Two hinges and two latches of a steel box turn on pins beside its walls. This piece carries each pin from the wall. Four per box, 12,000 a year.

- Pin: 3 mm diameter, parallel to the wall, its axis 4.5 mm from the wall's outer face.
- The partner's knuckles straddle this piece, leaving 17.6 mm between them along the pin. The partner turns about the pin through up to 187 degrees.
- The wall behind the pin is flat 1.5 mm steel, free for at least 25 mm, and is welded to.
- Pull on the pin along the wall, from the squeezed door gasket: allow 100 N.
- The moving side is earthed through the pin, so the bearing must stay bare metal when the box is powder coated.

At 12,000 a year a strip part blanked and curled in one tool pays, so I stamp it from 1.5 mm S355, which welds well to the box.

A plain curl on a flat leaf would put the pin 1.5 + 1.6 = 3.1 mm off the wall. The pin belongs at 4.5 mm, so the leaf kicks up by 20 degrees before the curl. The curl has an inside radius of 1.6 mm for the 3 mm pin and runs round 260 degrees. It is masked during coating.

The leaf is 17 mm wide, which leaves 0.3 mm each side of the partner's knuckles. A flat 16 mm long takes the welds. With 100 N on the pin, the arm to the middle of the sheet is 3.75 mm: 375 N mm on a 17 x 1.5 mm section gives 59 MPa.

CAD program (FreeCAD, mm):

```python
"""Box leaf."""

from math import cos, radians, sin
import FreeCAD as App
import Part
from FreeCAD import Vector

SHEET = 1.5
CORNER = 2 * SHEET  # outside radius of the bends
PIN_OUT = 4.5
KNUCKLE_L, KNUCKLE_R, CURL, CURL_END, LEAF_KICK = 17, 1.6, 260, 1.6, 20


def polar(centre, r, angle):
    """A point around a centre, in the XZ plane."""
    return centre + Vector(r * cos(radians(angle)), 0, r * sin(radians(angle)))


def arc(centre, r, a0, a1):
    return Part.Arc(polar(centre, r, a0), polar(centre, r, (a0 + a1) / 2), polar(centre, r, a1)).toShape()


def line(a, b):
    return Part.LineSegment(a, b).toShape()


LEAF_RISE = (PIN_OUT - (KNUCKLE_R + SHEET) * cos(radians(LEAF_KICK)) - CORNER * (1 - cos(radians(LEAF_KICK)))) / sin(radians(LEAF_KICK))

start = -LEAF_RISE * cos(radians(LEAF_KICK)) + (KNUCKLE_R - SHEET) * sin(radians(LEAF_KICK))
# the pin lies along y over the origin
pin = Vector(0, -KNUCKLE_L / 2, PIN_OUT)
bend = Vector(start, -KNUCKLE_L / 2, CORNER)


def sheet_side(bend_r, curl_r):
    """One side of the sheet, from the leaf's free edge to the end of the curl."""
    a0, a1 = LEAF_KICK - 90, LEAF_KICK - 90 + CURL
    foot = polar(bend, bend_r, -90)
    tip = polar(pin, curl_r, a1)
    return [
        line(foot - Vector(16, 0, 0), foot),
        arc(bend, bend_r, -90, a0),
        line(polar(bend, bend_r, a0), polar(pin, curl_r, a0)),
        arc(pin, curl_r, a0, a1),
        line(tip, polar(tip, CURL_END, a1 + 90)),
    ]


outer = sheet_side(CORNER, KNUCKLE_R + SHEET)
inner = sheet_side(SHEET, KNUCKLE_R)
free_end = line(inner[0].Vertexes[0].Point, outer[0].Vertexes[0].Point)
curl_end = line(outer[-1].Vertexes[-1].Point, inner[-1].Vertexes[-1].Point)
profile = Part.Face(Part.Wire(outer + [curl_end] + inner[::-1] + [free_end]))

result = profile.extrude(Vector(0, KNUCKLE_L, 0))
Part.show(result)
```
